We need the hollow spindle of a hand-turned indexing fixture (1,000 a year), running in an iron body's 1:4 taper bore, 58 mm at the front face and 44.25 mm at 55 mm behind. In mm from that face, rearward positive, it meets a 5C collet's mouth (37.3, 10 degrees a side, 31.75 body) at -62, inside a 2 1/4-8 chuck thread; a ratchet collar of 58 bore from -22 to 0, its pawl at -14 taking 15 degree steps; an M5 collet key at -5; an index plate, 44 bore with 6 x 4 key, from 55 to 71; then M42 x 1.5 for retaining collar and closer, to 93, round a 34.9 draw tube. It carries 40 N m and 5 kN of squeeze between collet and closer, among coolant and chips, and is drawn 0.3 mm deeper as wear is taken up.

The collet seat and the journal both rub under load, so the spindle is turned from 16MnCr5, case-hardened and ground, and runs directly in the iron.

The journal tapers 7.1 degrees a side. Friction of 0.1 holds only up to 5.7 degrees, so the taper frees itself. It runs out into the 57.92 mm ratchet diameter with no shoulder, which lets the spindle seat deeper as it wears. From 24 to 43 mm it is relieved to 47.25 mm, so it bears at both ends and keeps oil between them. A groove 0.8 mm deep leads oil forward to the collar's bore and the pawl. A groove that keeps the taper's slope runs out at -6.2 mm, 2.8 mm short of the ratchet gaps, and the pawl gets only what creeps through the collar's running fit. So where the taper ends, the groove bends and runs on level along the ratchet diameter, still 0.8 mm deep, to -10 mm, where it opens into a gap.

The 24 ratchet gaps each have a steep side for the pawl to push and a flat floor that lifts it on the way back. A 72 mm flange keeps the collar in place.

The bore opens to 35.5 mm for the draw tube. The thinnest ring is the tail's thread relief, 39.6 mm over 35.5: 5,000 N / 242 mm² = 21 MPa.

The part in build123d (millimetres):

```python
"""Spindle."""

from math import radians, tan
from build123d import *

PLAY = 0.04
TIGHT = 0.02
EDGE_BREAK = 0.4  # on cut edges that a hand meets
JOURNAL_FRONT_D = 58
TAPER = 1 / 4
END_PLAY = 0.01
NOSE, FLANGE_FRONT, FLANGE_REAR, FLANGE_D = -62, -31, -22, 72
NOSE_D = 57.15
NOSE_ROOT_D = 52.5
NOSE_THREAD_END = -41.5
REGISTER = -35
NOSE_FACE_D = NOSE_ROOT_D - 2 * EDGE_BREAK  # the thread's lead-in runs out on the face, and leaves no square edge
COLLET_D, MOUTH_D, COLLET_ANGLE, TUBE_BORE_D = 31.75, 37.3, 10, 35.5  # 5C seat
CONE_END = NOSE + (MOUTH_D - COLLET_D) / 2 / tan(radians(COLLET_ANGLE))
COLLET_KEY_D = 3
COLLET_KEY_AT = -5
COLLET_KEY_THREAD = 5
COLLET_KEY_PITCH = 0.8
COLLET_KEY_SEAT = 19.5
COLLET_KEY_TAP_END = 21.5
OIL_ROOM_FRONT, OIL_ROOM_REAR, JOURNAL_END = 24, 43, 54  # the journal bears at both ends, and holds oil between them
OIL_GROOVE_D, OIL_GROOVE_DEEP, OIL_GROOVE_END = 3, 0.8, -10  # leads oil over the front land and through the collar's bore into a ratchet gap, for the pawl
RATCHET_D, RATCHET_W, TOOTH_FLANK, TOOTH_FLOOR = 58, 10, 7, 25.8
PLATE_BORE_D = 44
PLATE_SEAT_END = 68
TAIL_D = 42
TAIL = 93
PLATE_KEY_W, PLATE_KEY_H, PLATE_KEY_L, PLATE_KEY_SUNK, PLATE_KEY_AT = 6, 4, 14, 2.5, 63.5  # DIN 6885-3
HUB_RECESS = 71
DIVISIONS = 24
LEVER_X = -14
PAWL_LEAN = -20
BASE = (Align.CENTER, Align.CENTER, Align.MIN)


def outline(*corners):
    """A face through the corners (x, y), or (x, y, radius) where one is rounded."""
    with BuildSketch() as sketch:
        Polygon(*[c[:2] for c in corners], align=None)
        for x, y, radius in (c for c in corners if len(c) == 3):
            fillet(sketch.vertices().sort_by_distance((x, y, 0))[0], radius)
    return sketch.face()


def section(*corners):
    """The half section of a turned piece, from (diameter, station) corners."""
    return Plane.XZ * outline(*[(c[0] / 2, *c[1:]) for c in corners])


def radial(station, angle, radius=0):
    """A place at that radius from the spindle's axis, with its z pointing outward."""
    return Pos(0, 0, station) * Rot(0, 0, angle) * Pos(radius, 0, 0) * Rot(0, 90, 0)


def journal_d(station):
    return JOURNAL_FRONT_D - TAPER * (station + END_PLAY / 2)


def journal_profile():
    """Ratchet, taper and plate seat. The taper runs out into the ratchet's diameter, so no shoulder keeps it from seating."""
    ratchet, seat = RATCHET_D - 2 * PLAY, PLATE_BORE_D + TIGHT / 2
    return [(ratchet, FLANGE_REAR), (ratchet, (journal_d(0) - ratchet) / TAPER), (journal_d(OIL_ROOM_FRONT), OIL_ROOM_FRONT), (journal_d(OIL_ROOM_REAR), OIL_ROOM_FRONT),
            (journal_d(OIL_ROOM_REAR), OIL_ROOM_REAR), (journal_d(JOURNAL_END), JOURNAL_END), (seat, JOURNAL_END + 0.5), (seat, PLATE_SEAT_END - 1), (seat - 0.5, PLATE_SEAT_END)]


def collet_mouth():
    """The broken edge between the spindle's face and the collet's cone."""
    d = MOUTH_D - 2 * EDGE_BREAK * tan(radians(COLLET_ANGLE))
    return (d, NOSE + EDGE_BREAK), (d + 2 * EDGE_BREAK, NOSE)


def oil_groove():
    """The corners of the groove's centre line. It follows the taper, then runs level along the ratchet's diameter."""
    ratchet, rear = RATCHET_D - 2 * PLAY, OIL_ROOM_FRONT + 2
    corners = (journal_d(rear), rear), (ratchet, (journal_d(0) - ratchet) / TAPER), (ratchet, OIL_GROOVE_END)
    return [Vector(0, (d + OIL_GROOVE_D) / 2 - OIL_GROOVE_DEEP, station) for d, station in corners]


def tooth_gaps():
    """The floors of the ratchet's gaps. They lie off centre, so that each has a steep side and a ramp."""
    return [place * Pos(TOOTH_FLANK + RATCHET_W / 2, TOOTH_FLOOR, LEVER_X) * Rot(-90, 0, 0) for place in PolarLocations(0, DIVISIONS, PAWL_LEAN)]


root, groove = TAIL_D - 2.4, oil_groove()
with BuildPart() as spindle:
    revolve(section(*collet_mouth(), (NOSE_FACE_D, NOSE), (NOSE_D, NOSE + 4), (NOSE_D, NOSE_THREAD_END), (NOSE_ROOT_D, NOSE_THREAD_END),
                    (NOSE_ROOT_D, REGISTER), (NOSE_D, REGISTER), (NOSE_D, FLANGE_FRONT), (FLANGE_D - 2, FLANGE_FRONT), (FLANGE_D, FLANGE_FRONT + 1), (FLANGE_D, FLANGE_REAR),
                    *journal_profile(), (root, PLATE_SEAT_END), (root, HUB_RECESS), (TAIL_D, HUB_RECESS), (TAIL_D, TAIL - 1.2), (root, TAIL),
                    (TUBE_BORE_D, TAIL), (TUBE_BORE_D, 0), (COLLET_D, 0), (COLLET_D, CONE_END)), Axis.Z)
    with Locations(*tooth_gaps()):
        Cylinder(RATCHET_W / 2, RATCHET_W, align=BASE, mode=Mode.SUBTRACT)
    with BuildSketch(Plane((PLATE_BORE_D / 2 - PLATE_KEY_SUNK, 0, PLATE_KEY_AT), (0, 0, 1), (1, 0, 0))):
        SlotOverall(PLATE_KEY_L, PLATE_KEY_W)
    extrude(amount=PLATE_KEY_H, mode=Mode.SUBTRACT)
    for d, floor in ((COLLET_KEY_D + 0.2, 0), (COLLET_KEY_THREAD - COLLET_KEY_PITCH, COLLET_KEY_SEAT), (COLLET_KEY_THREAD, COLLET_KEY_TAP_END)):
        with Locations(radial(COLLET_KEY_AT, 0, floor)):
            Cylinder(d / 2, RATCHET_D, align=BASE, mode=Mode.SUBTRACT)
    for start, end in zip(groove, groove[1:]):
        with Locations(Plane(start, z_dir=end - start)):
            Cylinder(OIL_GROOVE_D / 2, (end - start).length, align=BASE, mode=Mode.SUBTRACT)

result = spindle.part
```
